Three rings of six countersunk screws hold a robot's large joints in their round shells. Each ring needs a cover that keeps dust and splashes out, looks tidy, and comes off by hand for repairs.

The screw heads lie flush in the floor of a groove that runs right round. The groove is 78 mm across its floor, 7 mm wide and 1 mm deep; the shell beside it is 80 mm across. The heads are 6.7 mm wide, so they nearly fill it. Their countersinks widen outward past the floor, and nick both sides of the groove by up to 0.9 mm at each screw.

For access, it is enough if the cover can be moved aside onto the shell. Nothing rubs on it in use, but people will touch it and lean on it. The arm is rated IP54. Three per robot makes 3,600 a year.

An elastic ring needs no fastener and can be rolled out of the groove with a thumb. Silicone stays soft and springs back after stretching. At this volume I slice the rings from tube, so there is no mould to make.

The bore is 76.9 mm, 1.1 mm under the groove's floor. Fitted, the ring is stretched by 1.4% and stays in place by itself. Rolling it onto the 80 mm shell takes 4%, which is easy by hand.

It is 7 mm wide and fills the groove between the screws, because the screw heads leave almost no floor beside them to seal on. At each screw the ring alone does not keep splashes out: the sides are nicked there, and only 0.14 mm of floor lies under each of its edges, which a small error in slicing uses up. So I have all 18 screws fitted with a bead of non-hardening sealant right round under the head, which closes the countersink itself. What squeezes out is wiped off before the ring goes on. The screws still come out for repairs, and need a fresh bead when they go back. The wall is 1.5 mm in a groove 1 mm deep. The ring therefore stands about 0.5 mm proud, and a finger can catch its edge.

CAD program (build123d, mm):

```python
"""Large band. Drawn as cut, smaller than the groove that it is stretched into.
It doesn't seal the screws that it hides: they are fitted with sealant under their heads."""

import math
from types import SimpleNamespace as Sizes
from build123d import *

SPIGOT = 1.5
GASKET_T = 0.7
SLIDE_T = 0.5
SEAM_GAP = GASKET_T + SLIDE_T
BUSH_L = 4
CIRCLIP_T = 1
NIP = 0.03
CLAMP_GAP = 0.15  # stays open between bearing housing and gear housing, so that their screws clamp the outer ring
PILLAR_H = 3
READER_T = 1
SPACER_H = 4
BOSS_T = 3.5
SCREWS = 6
PLATE_T = 5
GAP = 0.5
RIM = 1.2
GROOVE, BAND_T, BAND_STRETCH = 1, 1.5, 0.55


def module(**given):
    """One size of joint module, with the stations of its stack."""
    m = Sizes(**given)
    m.brake = m.board.brake
    m.z_nose = m.flange + GAP
    m.z_bearing = m.z_nose + m.lip
    m.z_boss = m.z_bearing + m.roller[2]
    m.z_journal = m.z_boss - SPIGOT - NIP
    m.z_split = m.z_boss + SPIGOT - CLAMP_GAP
    m.z_motor = m.z_boss + m.cup
    m.z_spline = m.z_motor - m.spline
    m.z_wall = m.z_motor + m.wall
    m.z_stack = m.z_wall + GAP + m.winding
    m.z_stack_end = m.z_stack + m.stack
    m.z_star = m.z_stack_end + m.star_rise
    m.z_disc = m.z_star - m.disc[2]
    m.z_rear_ball = m.z_star + m.brake.t + CIRCLIP_T + m.brake.edge
    m.z_bush = m.z_rear_ball - BUSH_L
    m.z_plate = m.z_rear_ball + SPIGOT
    m.z_back = m.z_rear_ball + PLATE_T
    m.z_front_ball = m.z_motor + 2.5
    m.z_reader = m.z_back + PILLAR_H
    m.z_board = m.z_reader + READER_T + SPACER_H
    m.z_top = m.z_board + m.board.t
    m.z_seam = (m.rows[0] + m.rows[1]) / 2
    m.z_rim = m.z_seam + SEAM_GAP / 2
    m.z_clock = (m.flange - 2.2, m.z_rim + 1.6)
    m.z_clamp = m.z_boss + BOSS_T
    m.recess = m.z_clamp + m.clamp - m.hub_bolts[2] - 0.4
    m.tube, m.bore, m.case, m.plate_pcd = m.board.tube, m.board.tube - 2, m.d - 1, m.d - 5.5
    m.groove_r, m.relief_r = m.shell / 2 - GROOVE, m.d / 2 + RIM + 0.3
    return m


BIG_BRAKE = Sizes(name="Brake", t=1.5, root=15.5, tip=19, tooth=4, r=18, angle=135, pin=3, stroke=2.5, nose=6, pitch=0.75, neck=0, core=5, d=9, top=12, watts=2,
                  flats=8, plug=(-23.2, -5.5, 90), leads=(215, 28), edge=1.4)
BIG_BOARD = Sizes(name="Large", d=57, t=1.6, pillars=23, hole=9, tube=11, brake=BIG_BRAKE, phase_x=2.25, phase_r=23.5, phase_pitch=4.2, out_r=15, wire_hole=1.7,
                  outlets=("+24V", "GND"), bundle=3.6, grip=3.3)
LARGE = module(name="Large", d=70, shell=80, band=7, rows=(5, 17), radial=(3, 10), clock=30, flange=9, lip=3, roller=(30, 55, 10, 8.36), seal=(38, 48), sink=5,
               frame=20, ratio=100, teeth_d=50.8, pilot=55, cup=16, spline=7, boss=34, clamp=4.5,
               hub_bolts=(8, 4, 25, 21.5), hub_pins=(4, 2.5, 24.8), ring_bolts=(12, 3, 30, 62), link_bolts=(SCREWS, 4, 12, 44),
               wall=6.5, stator=60, stack=13, winding=3, air=42, rotor=33, lead_r=26, liner=4.5, star_rise=3.5, disc=(0.5, 1.25, 0.8, 310),
               ring_pins=(3, 3, 20, 90), tie=10, board=BIG_BOARD, motor_nm=0.84, watts=264, rated=60, peak=107)


def broken(points):
    """An outline of (radius, z) corners; a third number is the chamfer of that corner."""
    out = []
    for before, corner, after in zip(points[-1:] + points[:-1], points, points[1:] + points[:1]):
        for other in (before, after) if len(corner) > 2 else (None,):
            f = corner[2] / math.dist(corner[:2], other[:2]) if other else 0
            out.append((corner[0] + f * (other[0] - corner[0]), corner[1] + f * (other[1] - corner[1])) if other else corner)
    return out


def half_section(points):
    with BuildSketch(Plane.XZ, mode=Mode.PRIVATE) as sketch:
        with BuildLine():
            Polyline(*broken(points), close=True)
        make_face()
    return sketch.sketch


def ring_outline(bore, outside, z0, z1, chamfer=None):
    more = (chamfer,) if chamfer else ()
    return [(bore / 2, z0, *more), (outside / 2, z0, *more), (outside / 2, z1, *more), (bore / 2, z1, *more)]


def band_bore(m):
    return 2 * (m.groove_r - BAND_STRETCH)


m = LARGE

with BuildPart() as band:
    revolve(half_section(ring_outline(band_bore(m), band_bore(m) + 2 * BAND_T, -m.band / 2, m.band / 2)), Axis.Z)

result = band.part
```
